This is the fixed half of a friction elbow for a show figure whose arms are posed by hand. Use the pivot axis and the hub's outer face as datum. The upper arm, a 20 mm square tube, lies against that face with its end 24 mm above the pivot. Outward from the face follow a 2 mm washer of 24 mm diameter, the forearm's 10 mm plate, a second such washer and a 2 mm thrust plate. An 8 mm shoulder screw with a 20 mm long shoulder and an 11 mm long M6 thread clamps them through 3 mm of disc springs and a 1 mm shim under its head. The forearm plate has a 140° notch outside a radius of 12.2 mm. The hub must stop it after 90° of travel and keep the thrust plate from turning. A 50 N pull acts 290 mm from the pivot, either along the forearm's swing or across it, parallel to the pivot axis. Two are used a year, in dry conditions.

One raised lug can do both jobs: end the travel and hold the thrust plate. It is milled in one piece with the hub from 6061-T6, since a separate pin would add a joint at the most loaded point.

The lug spans 50°, which leaves 140 - 50 = 90° in the notch. It starts 12.6 mm from the axis, outside the washers, and ends at 20 mm. It stands 16 mm proud, enough to pass the forearm plate and both washers and reach through the thrust plate. At the stop it takes about 14.5 N m/0.016 m = 900 N.

The base is 10 mm thick and 40 mm wide round the pivot. It narrows to a tail that ends 54 mm above the pivot, so 30 mm overlaps the arm tube for welding. A pull across the swing bends the base most where the tube ends, with 50 N x 0.314 m = 15.7 N m. On a section of 38 x 10 mm that is 25 MPa, against a yield strength of some 100 MPa for 6061 softened by welding. The M6 thread runs through the base and is cut after welding.

CAD program (CadQuery, mm):

```python
"""Elbow hub. The pivot is the z axis and y points up the upper arm; the outer face, the datum, lies at z = 10."""

from math import cos, radians, sin, tan
import cadquery as cq

PIVOT_D, PIVOT_HUB_T, PIVOT_PLATE_T, PIVOT_TAIL = 40, 10, 10, 50
LUG_IN = 12.6
LUG_ANGLE = 25
PIVOT_SCREW = (8, 20, 6, 11)  # ISO 7379 shoulder screw: shoulder, its length, thread, its length
FRICTION_T = 2
THRUST_T = 2
UPPER_SPAR_W = 20
LINK_X = FRICTION_T + PIVOT_PLATE_T
LUG_H = LINK_X + FRICTION_T + THRUST_T


def stop_lug():
    r, angle = PIVOT_D / 2, radians(LUG_ANGLE)
    x_in, x_out, y_out = LUG_IN * tan(angle), r * sin(angle), r * cos(angle)
    return (
        cq.Workplane("XY")
        .moveTo(-x_in, LUG_IN)
        .lineTo(x_in, LUG_IN)
        .lineTo(x_out, y_out)
        .threePointArc((0, r), (-x_out, y_out))
        .close()
        .extrude(PIVOT_HUB_T + LUG_H)
    )


def elbow_hub_outline():
    half = [(PIVOT_D / 2, -PIVOT_D / 2), (PIVOT_D / 2, PIVOT_D / 2), (UPPER_SPAR_W / 2 + 3, PIVOT_TAIL + 4)]
    return cq.Workplane("XY").polyline([*half, *[(-x, y) for x, y in reversed(half)]]).close()


hub = (
    elbow_hub_outline()
    .extrude(PIVOT_HUB_T)
    .edges("|Z")
    .filter(lambda e: abs(e.Center().y - PIVOT_D / 2) < 0.01)
    .fillet(40)
    .edges("|Z and <Y")
    .fillet(18)
    .edges("|Z and >Y")
    .fillet(4)
    .faces(">Z")
    .workplane(origin=(0, 0, 0))
    .hole(PIVOT_SCREW[2])
    .union(stop_lug())
)

result = hub
```
